Datum: the motor's mounting face, z rearward, on the shaft's axis.

- Job: seat a servo motor's front bearing in its aluminium flange, and take the shaft's forward thrust.
- Bearing: 90 mm outside, 23 wide, from z = 7.5 to 30.5. A lip of the flange backs its outer ring at 30.5.
- Flange opening: 123 across from z = -4 to 7, then 97 across to 27.5. Four M5 threads open at z = 7, on a 53 mm radius.
- Shaft: 40 across. Its circlip turns just ahead of the bearing, 49 across and 1.75 thick.
- An optional 40 x 60 x 7 oil seal goes in from the front.
- Nothing may stand ahead of z = -4, where a customer's hub comes close.
- Load: 3.84 kN radial, 1.1 kN forward.
- Up to 110 °C; water must not pass between insert and flange.
- 10,000 a year.

The bearing's ring must stay held at 110 °C. Aluminium would open about 0.08 mm more than the steel ring, so I use grey iron, which expands almost as steel does. Sand casting gives the rim, sleeve and front pockets; turning gives the seats.

The sleeve is 90 inside and 96.98 outside, a sliding fit in the cold flange; when hot it has about 0.1 of play, which needs a test. An O-ring groove 1.15 deep leaves 2.35 mm of wall.

The rim's rear face lies at z = 6.85, 0.15 short of the flange. The screws therefore nip the bearing's ring against the lip before the rim can touch, even with a ring 0.12 under width.

In front, a 60 mm seat 7 deep takes the seal. Behind it a 2 mm web passes the shaft with 0.4 clearance all round, and a 54 mm recess lets the circlip turn. Screw seats at z = 2.5 sink the 5 mm heads 1.5 below the front. Eight pockets 6.5 deep leave floors of about 4 mm.

The model, in CadQuery:

```python
"""Bearing insert."""

import math
import cadquery as cq

PILOT_H = 4
SPIGOT_PLAY = 0.02
CORE_DRAFT = 3
ORING_DEPTH = 1.15
ORING_W = 2
CLEAR = {3: 3.4, 4: 4.5, 5: 5.5, 6: 6.6}
INSERT_D, INSERT_Z1 = 121.5, 7
HUB_D, HUB_Z1 = 97, 27  # the insert's sleeve round the bearing
INSERT_SCREW_R, INSERT_SEAT_Z, INSERT_NOTCH_W, SPOT_FACE_D = 53, 2.5, 15, 12
POCKET_R0, POCKET_R1, POCKET_ANGLE, POCKET_DEPTH, POCKET_RIB = 35, 56, 30, 6.5, 4
SEAL_SEAT_D, SEAL_SEAT_Z = 60, 3  # takes the optional 40 x 60 x 7 oil seal
FRONT_BEARING, FRONT_BEARING_Z, ABUTMENT_D = (40, 90, 23), 7.5, 81  # 6308, C = 42.3 kN
NIP = 0.15  # the insert's screws, at 3 N m, nip the outer ring (23 0/-0.12 wide) on the lip before the insert meets the flange
CLIP_ROOM_D, CLIP_ROOM_Z = 54, 5
HUB_ORING_Z = 11


def polar(r, angle):
    return r * math.cos(math.radians(angle)), r * math.sin(math.radians(angle))


def broken(*corners):
    """A turned contour of (r, z) points; a third number chamfers that corner."""
    points = []
    for k, (r, z, *edge) in enumerate(corners):
        if edge:
            ways = [(cq.Vector(*corners[n % len(corners)][:2]) - cq.Vector(r, z)).normalized() for n in (k - 1, k + 1)]
            points += [(r + way.x * edge[0], z + way.y * edge[0]) for way in ways]
        else:
            points.append((r, z))
    return points


def forward(z):
    """A plane that looks toward the shaft's end; its y is the motor's -y."""
    return cq.Plane(origin=(0, 0, z), xDir=(1, 0, 0), normal=(0, 0, -1))


rim, hub, seat, bore = INSERT_D / 2, (HUB_D - SPIGOT_PLAY) / 2, SEAL_SEAT_D / 2, FRONT_BEARING[1] / 2
groove = HUB_D / 2 - ORING_DEPTH
shaft_room = FRONT_BEARING[0] / 2 + 0.4

INSERT_SECTION = broken(
    (seat, -PILOT_H, 0.8),
    (rim, -PILOT_H, 0.5),
    (rim, INSERT_Z1 - NIP),
    (hub, INSERT_Z1 - NIP),
    (hub, HUB_ORING_Z - ORING_W / 2),
    (groove, HUB_ORING_Z - ORING_W / 2),
    (groove, HUB_ORING_Z + ORING_W / 2),
    (hub, HUB_ORING_Z + ORING_W / 2),
    (hub, HUB_Z1, 0.5),
    (bore, HUB_Z1, 0.5),
    (bore, FRONT_BEARING_Z),
    (ABUTMENT_D / 2, FRONT_BEARING_Z),
    (ABUTMENT_D / 2, FRONT_BEARING_Z - 1),
    (CLIP_ROOM_D / 2, FRONT_BEARING_Z - 1),
    (CLIP_ROOM_D / 2, CLIP_ROOM_Z),
    (shaft_room, CLIP_ROOM_Z),
    (shaft_room, SEAL_SEAT_Z),
    (seat, SEAL_SEAT_Z),
)

part = cq.Workplane("XZ").polyline(INSERT_SECTION).close().revolve(360, (0, 0, 0), (0, 1, 0))

# pockets, in pairs with a rib between them
pocket_sketch = (
    cq.Sketch()
    .circle(POCKET_R1)
    .circle(POCKET_R0, mode="s")
    .polygon(
        [(POCKET_RIB, POCKET_RIB / 2), (70, POCKET_RIB / 2), polar(70, POCKET_ANGLE), (POCKET_RIB, POCKET_RIB / 2)],
        mode="i",
    )
    .vertices()
    .fillet(2.5)
)
pocket = (
    cq.Workplane("XY", origin=(0, 0, -PILOT_H))
    .placeSketch(pocket_sketch)
    .extrude(POCKET_DEPTH, taper=6)
    .faces(">Z")
    .edges()
    .fillet(1.5)
)
mirrored_pocket = pocket.mirror("XZ")

# notches in the rim for the screw heads
notch = (
    cq.Workplane("XY", origin=(0, 0, -PILOT_H))
    .slot2D(16 + INSERT_NOTCH_W, INSERT_NOTCH_W)
    .extrude(PILOT_H + INSERT_SEAT_Z - 1.5, taper=CORE_DRAFT)
    .faces(">Z")
    .edges()
    .fillet(1)
    .translate((INSERT_SCREW_R + 8, 0, 0))
)

for angle in (0, 90, 180, 270):
    part = part.cut(pocket.rotate((0, 0, 0), (0, 0, 1), angle))
    part = part.cut(mirrored_pocket.rotate((0, 0, 0), (0, 0, 1), angle))
    part = part.cut(notch.rotate((0, 0, 0), (0, 0, 1), angle + 45))

part = (
    part.copyWorkplane(cq.Workplane(forward(-PILOT_H)))
    .polarArray(INSERT_SCREW_R, 45, 360, 4)
    .cboreHole(CLEAR[5], SPOT_FACE_D, PILOT_H + INSERT_SEAT_Z, PILOT_H + INSERT_Z1)
)

result = part
```
